Fingers hook into this part to pull a power module out of a running server.

It goes round a steel U of 1 x 6 mm strip, whose width lies fore and aft. Measured from the pivot axis and the handle's middle, in mm:
- The arms' middles are 17.4 either side. They run straight from 9.6 to the cross strip, whose middle is at 16.3; the inside corner radius is 1.
- The mains inlet's flange begins 19.9 to one side.

What it must do:
- Give fingertips an opening at least 28 wide, without sharp edges.
- Take 100 N at the middle of the cross piece.
- Stay fixed to the steel for life, without rattle.
- Survive exhaust air of 60 °C; flame-retardant to V0.

We need 200,000 a year.

Moulding the bar over the steel fixes it without play or a fastener. The material is PA6 with 30% glass, V0.

The bar is a U 39.2 mm wide, which leaves 0.3 mm to the inlet flange. Its 4 mm legs leave a finger opening of 31.2 mm. They start at 9.8 mm, just after the arms run straight, and the cross piece ends at 18 mm.

The cross piece is 3.4 mm thick and 9 mm deep, with 1.2 mm of plastic over the strip's faces and 1.5 mm over its edges. With 100 N at the middle of the 34.8 mm between the arms, the moment is 870 N·mm. The nylon alone would see about 50 MPa, roughly half its strength, and the steel helps.

The mould parts in the strip's middle plane, with 1° of draft each way. Outer corners are rounded by 3.5 mm and the rims by 0.5 mm. The legs' ends are rounded by 0.8 mm: left square, each would have two sharp edges 8 mm long, running fore and aft, and the inner ones would lie in the finger opening. The draft takes 0.08 mm off this radius by the rims, so 0.5 mm would be too tight there for the rims' own rounding.

CAD program (OpenSCAD, mm):

```openscad
// Handle bar.

$fn = 96;

PANEL_T = 1.2;
EAR_SPAN = 33.8;
EYE_X = EAR_SPAN / 2 - PANEL_T;  // inner face of the front panel's ears, between which the steel pivots
BAIL_T = 1;
BAIL_W = 6;
CRANK = 2.2;
BAR_W = 39.2;
BAR_DEPTH = 9;
BAR_T = 3.4;
LEG_T = 4;
LEG_TOP = 9.8;
REACH = 18;
OUTER_R = 3.5;
INNER_R = 0.8;
END_R = 0.8;  // at the legs' ends; the draft must leave more than the rims' 0.5
RIM_R = 0.5;
DRAFT = 1;  // degrees, from the middle plane to either rim
RIM_STEPS = 8;
eps = 0.01;

// A block's outline up to z = top, bounded by the bail's middle line moved out by offset.
module bail_block(offset, r, top = 0) {
    half_width = EYE_X - BAIL_T / 2 + CRANK + offset;
    bottom = BAR_T / 2 - REACH - offset;
    hull() {
        for (side = [-1, 1])
            translate([side * (half_width - r), bottom + r])
                circle(r);
        translate([-half_width, bottom + r])
            square([2 * half_width, top - bottom - r]);
    }
}

// The part of the handle's steel core that sits in the bar. It hangs toward -z.
module make_bail() {
    rotate([90, 0, 0])
        linear_extrude(height = BAIL_W, center = true)
            difference() {
                bail_block(BAIL_T / 2, 2 * BAIL_T);
                bail_block(-BAIL_T / 2, BAIL_T, top = eps);
            }
}

outer_x = BAR_W / 2;
inner_x = BAR_W / 2 - LEG_T;

// A quarter turn from angle a; dir is 1 for outer corners, -1 for inner ones.
function corner(x, z, r, a, dir = 1) =
    let (n = $fn / 4)
    [for (i = [0 : n])
        let (t = a + dir * 90 * i / n)
        [x + r * cos(t), z + r * sin(t)]];

// The bar's outline in x, z, with its walls moved into the material by inset.
function outline(inset) = concat(
    corner(OUTER_R - outer_x, OUTER_R - REACH, OUTER_R - inset, 180),
    corner(outer_x - OUTER_R, OUTER_R - REACH, OUTER_R - inset, 270),
    corner(outer_x - END_R, -LEG_TOP - END_R, END_R - inset, 0),
    corner(inner_x + END_R, -LEG_TOP - END_R, END_R - inset, 90),
    corner(inner_x - INNER_R, BAR_T - REACH + INNER_R, INNER_R + inset, 0, -1),
    corner(INNER_R - inner_x, BAR_T - REACH + INNER_R, INNER_R + inset, -90, -1),
    corner(-inner_x - END_R, -LEG_TOP - END_R, END_R - inset, 0),
    corner(END_R - outer_x, -LEG_TOP - END_R, END_R - inset, 90)
);

// The rim's fillet as [distance from the middle plane, inset], from the flat face to the drafted wall.
rim_y = BAR_DEPTH / 2 - RIM_R;
rim_inset = rim_y * tan(DRAFT) + RIM_R / cos(DRAFT);
rim = [for (i = [0 : RIM_STEPS])
    let (a = 90 + (DRAFT - 90) * i / RIM_STEPS)
    [rim_y + RIM_R * sin(a), rim_inset - RIM_R * cos(a)]];

module bar_body() {
    levels = concat(
        [for (p = rim) [-p[0], p[1]]],
        [[0, 0]],
        [for (i = [RIM_STEPS : -1 : 0]) rim[i]]
    );
    n = len(outline(0));
    last = len(levels) - 1;

    polyhedron(
        points = [for (level = levels) for (p = outline(level[1])) [p[0], level[0], p[1]]],
        faces = concat(
            [[for (i = [n - 1 : -1 : 0]) i]],
            [for (k = [0 : last - 1]) for (i = [0 : n - 1])
                [k * n + i, k * n + (i + 1) % n, (k + 1) * n + (i + 1) % n]],
            [for (k = [0 : last - 1]) for (i = [0 : n - 1])
                [k * n + i, (k + 1) * n + (i + 1) % n, (k + 1) * n + i]],
            [[for (i = [0 : n - 1]) last * n + i]]
        ),
        convexity = 4
    );
}

module bar() {
    difference() {
        bar_body();
        make_bail();
    }
}

bar();
```
